This rod joins the piston of a gas cylinder to a bought rod end. Take the piston's front face as datum. Behind it the piston has a 35 mm bore, 15 mm deep, then a web with a 22 mm hole, whose rear face lies 30 mm behind the datum. The rod end's pin must lie 575 mm in front of the datum; its shoulder is 110 mm short of the pin, and an M24 thread 36 mm long stands out of the shoulder. Between them the rod slides through seals for 45 mm and a bronze bore of 45.02 mm. Gas at up to 25 bar fills the front side and air the rear, so the rod is always pulled, with 53 kN at most. Dust settles on the part outside. Yearly need: 1,000.

Since the rod only ever pulls, buckling plays no part, and the end threads decide. Round the M24 thread a ring of 1,130 mm² remains, which carries 53 kN at 47 MPa. C45 is ample.

I turn it from bright bar, tap both ends, then grind and hard-chrome the 44.92 mm surface, because seals and wiper run on it in dust. The length is 575 − 110 = 465 mm, and the front thread is 42 mm deep for the rod end's 36.

At the rear a 34.96 mm spigot, 14 mm long, centres the piston, which is clamped against the rod's shoulder by an M20 screw from behind. The spigot has an O-ring groove, since gas would otherwise leak through the piston's middle. The ring left under that groove is 30.2 mm outside and 20 mm inside, or 402 mm². Even if it took the whole pull, it would see 132 MPa.

The model, in CadQuery:

```python
"""Piston rod."""

import math
import cadquery as cq

ROD_D = 45
PISTON_TO_EYE = 575
EYE_SHANK = 110
PITCH = {20: 2.5, 24: 3}

SPIGOT_SEAL = -7
ROD_L = PISTON_TO_EYE - EYE_SHANK

SPIGOT_R = 34.96 / 2
GROOVE_R = 30.2 / 2
ROD_R = (ROD_D - 0.08) / 2
EDGE = 1


def tapped(m, depth):
    """A tapped hole's cutter, going down from the origin, with its drill point."""
    r = (m - PITCH[m]) / 2
    drilled = depth + 3 * PITCH[m]
    return (
        cq.Workplane("XZ")
        .polyline([
            (0, 2),
            (m / 2, 2),
            (m / 2, -depth),
            (r, -depth),
            (r, -drilled),
            (0, -drilled - r / math.tan(math.radians(59))),
        ])
        .close()
        .revolve(360, (0, 0, 0), (0, 1, 0))
    )


# The turned contour (radius, z), with its outside corners chamfered
contour = [
    (0, -14),
    (SPIGOT_R - EDGE, -14),
    (SPIGOT_R, -14 + EDGE),
    (SPIGOT_R, SPIGOT_SEAL - 2 - EDGE),
    (SPIGOT_R - EDGE, SPIGOT_SEAL - 2),
    (GROOVE_R, SPIGOT_SEAL - 2),
    (GROOVE_R, SPIGOT_SEAL + 2),
    (SPIGOT_R - EDGE, SPIGOT_SEAL + 2),
    (SPIGOT_R, SPIGOT_SEAL + 2 + EDGE),
    (SPIGOT_R, 0),
    (ROD_R - EDGE, 0),
    (ROD_R, EDGE),
    (ROD_R, ROD_L - EDGE),
    (ROD_R - EDGE, ROD_L),
    (0, ROD_L),
]

result = (
    cq.Workplane("XZ")
    .polyline(contour)
    .close()
    .revolve(360, (0, 0, 0), (0, 1, 0))
    .cut(tapped(20, 34).rotate((0, 0, 0), (1, 0, 0), 180).translate((0, 0, -14)))
    .cut(tapped(24, 42).translate((0, 0, ROD_L)))
)
```
